A lump-catching basket hangs in the mouth of a slime pump. This is one of its two side walls. Measured from the centre plane, the pump's trough wall is at 245 mm. The rim that carries the basket starts there at the rear and at 318 mm in front. It has M10 threads at 340 mm, 300 mm apart along the basket, and a raised frame begins at 365 mm. The basket's sloping floor meets this wall at 227 mm, between 186 and 191 mm below the rim's top. End plates stand 404 mm apart. Slime should pass the wall too, but no lump that would block an 80 mm pipe. 80 a year, in abrasive slime.

The wall has to hang from the rim and hold up the floor, so one plate with one bend does both. I fold 6 mm S355 at a 10 inner radius. The upright part has its inner face at 227, where the floor lands, and its outer face at 233. That leaves 12 to the trough for slime that comes through sideways.

The flange runs out to 363. It rests on at least 45 of rim and stays 2 inside the raised frame. Two 11 mm holes take the M10 screws.

The upright has 22 slots of 26 × 68. Their diagonal of 73 still passes an 80 bore. The lowest slot edge is nearly 19 above the floor's seam, so the weld has whole plate behind it. The wall ends 8 below the floor's edge, which gives that seam a ledge.

The part in CadQuery (millimetres):

```python
"""Grate side.

x runs along the basket from its middle, y outward from the centre plane, and z up; the rim's top is at z = 770.
"""

from math import radians, sin, tan
import cadquery as cq

CLEAR = {6: 6.6, 8: 9, 10: 11, 12: 13.5, 16: 17.5, 20: 22, 24: 26}  # ISO 273 medium

PIVOT_Z = 600
RIM_Z = 750
RIM_T = 20
TROUGH_Y = 245
HOPPER_FRONT = 1088
THROAT_X = 658
THROAT_Y = 385
GRATE_SCREWS = [(x, y) for x in (730, 1030) for y in (-340, 340)]

GRATE_REAR, GRATE_Y = THROAT_X + 14, THROAT_Y - 22
GRATE_T, GRATE_BEND, GRATE_SLOT, GRATE_BAR, GRATE_ROWS, GRATE_SLOPE = 6, 10, (26, 68), 10, 11, 30
GRATE_X, GRATE_LONG = (GRATE_REAR + HOPPER_FRONT) / 2, HOPPER_FRONT - GRATE_REAR - 2 * GRATE_T
BASKET_Y, RIDGE_Z = TROUGH_Y - 12, PIVOT_Z + 108  # the ridge is taken on the sloping floor's underside
EAVES_Y = BASKET_Y - GRATE_T - GRATE_T * sin(radians(GRATE_SLOPE))
EAVES_Z = RIDGE_Z - EAVES_Y * tan(radians(GRATE_SLOPE))
BASKET_LOW, BASKET_TOP = round(EAVES_Z) - 8, RIM_Z + RIM_T


def grate_slots(origin, count):
    """They are a third of the pipe's bore wide, and their diagonal passes the pipe."""
    width, height = GRATE_SLOT
    return (
        cq.Workplane("XZ", origin=origin)
        .rarray(width + GRATE_BAR, height + GRATE_BAR, GRATE_ROWS, count)
        .rect(width, height)
        .extrude(GRATE_T + 1, both=True)
        .edges("|Y")
        .fillet(5)
    )


def make_grate_side():
    bend_y, bend_z = BASKET_Y + GRATE_BEND, BASKET_TOP - GRATE_BEND
    side = (
        cq.Workplane("YZ")
        .moveTo(BASKET_Y, BASKET_LOW)
        .lineTo(BASKET_Y, bend_z)
        .tangentArcPoint((bend_y, BASKET_TOP), relative=False)
        .lineTo(GRATE_Y, BASKET_TOP)
        .lineTo(GRATE_Y, BASKET_TOP + GRATE_T)
        .lineTo(bend_y, BASKET_TOP + GRATE_T)
        .tangentArcPoint((BASKET_Y - GRATE_T, bend_z), relative=False)
        .lineTo(BASKET_Y - GRATE_T, BASKET_LOW)
        .close()
        .extrude(GRATE_LONG / 2, both=True)
    )
    screws = (
        cq.Workplane("XY", origin=(0, 0, BASKET_TOP))
        .pushPoints([(x - GRATE_X, y) for x, y in GRATE_SCREWS if y > 0])
        .circle(CLEAR[10] / 2)
        .extrude(GRATE_T)
    )
    return side.cut(grate_slots((0, BASKET_Y, (BASKET_LOW + BASKET_TOP) / 2 + 5), 2)).cut(screws)


result = make_grate_side()
```
